- Purpose: return cold refrigerant vapour from a fixed evaporator to a compressor that stands lower, on rubber mounts.
- Datum: centre of the evaporator's socket mouth; x out of the socket, y rearwards, z up.
- Compressor: socket mouth at (26, -98, -54), also opening towards +x. Both sockets accept 9.52 mm tube, 8 mm deep, torch brazed.
- A clip-on temperature probe, 12 mm long, needs straight tube close to the evaporator.
- The line is lagged with 6 mm of foam. With it, stay within x = 67 (side panel), z = 86 (deck) and y = 23 (a hose).
- The compressor vibrates and can rise 1.5 mm in a knock.
- Proof pressure: 45 bar. Vapour can be colder than -15 °C.
- Yearly quantity: 1,500.

Between the two sockets the height differs by only 54 mm, too little tube to bend easily when the compressor sways. So the line first climbs 66 mm, runs 98 mm forwards, and then drops 120 mm. For sideways movement the long drop is (120 / 54)³ = 11 times softer than a 54 mm one; the 98 mm run gives when the compressor rises. The climb also stops liquid left in the evaporator from running down into the compressor at standstill.

The first leg is straight for 33 mm outside the socket, enough for the 12 mm probe.

The tube is annealed copper, 9.52 x 0.7 mm, bent four times through 90° at one radius of 19 mm. In a bend, 45 bar gives 4.5 x 8.82 / (2 x 0.7) x 1.15 = 33 MPa, against more than 200 at break.

The loop stands at x = 52 mm. With its foam it reaches 62.8 mm, which leaves 4 mm to the side panel.

CAD program (build123d, mm):

```python
"""Suction line. The origin is on the bench, under the middle of the cabinet's front; the brief's datum lies at (52, 463, 244), with the same axes."""

import math
from build123d import *

TUBE_PITCH = 22
ROWS = 4
LEVELS = 12
ROW_PITCH = TUBE_PITCH * math.cos(math.radians(30))
COIL_H = (LEVELS + 0.5) * TUBE_PITCH
COIL_Y = 32
COIL_Z = 50
TUBES = [(COIL_Y + (row + 0.5) * ROW_PITCH, COIL_Z + COIL_H - (level + 1 - row % 2 / 2) * TUBE_PITCH)
         for level in range(LEVELS) for row in range(ROWS)[::1 if level % 2 else -1]]  # as the refrigerant meets them
LINE_X = 104
SUCTION_D, SUCTION_WALL, SUCTION_R = 9.52, 0.7, 19
SOCKET = 8
STUB_X = 78
SUCTION = (365, 190)
EVAP = (76, 206, 32)
EVAP_PORTS = (42, 172)
EVAP_STUB = 26
LIQUID_Z = TUBES[-1][1]
EVAP_AT = Vector(-6, 484, LIQUID_Z + EVAP_PORTS[1] / 2)
EVAP_TOP = LIQUID_Z + EVAP_PORTS[1]
GAS_Y = EVAP_AT.Y - EVAP_PORTS[0] / 2
SUCTION_Z = 310
EVAP_X = EVAP_AT.X + EVAP[2] + EVAP_STUB - SOCKET
SUCTION_LINE = [(EVAP_X, GAS_Y, EVAP_TOP), (LINE_X, GAS_Y, EVAP_TOP), (LINE_X, GAS_Y, SUCTION_Z), (LINE_X, SUCTION[0], SUCTION_Z),
                (LINE_X, *SUCTION), (STUB_X - SOCKET, *SUCTION)]
points = SUCTION_LINE
d = SUCTION_D
bore = SUCTION_D - 2 * SUCTION_WALL
r = SUCTION_R

with BuildPart() as pipe:
    with BuildLine() as path:
        FilletPolyline(*points, radius=r) if len(points) > 2 else Line(*points)
    with BuildSketch(Plane(origin=points[0], z_dir=Vector(points[1]) - points[0])):
        Circle(d / 2)
        if bore:
            Circle(bore / 2, mode=Mode.SUBTRACT)
    sweep(path=path.line)

result = pipe.part
```
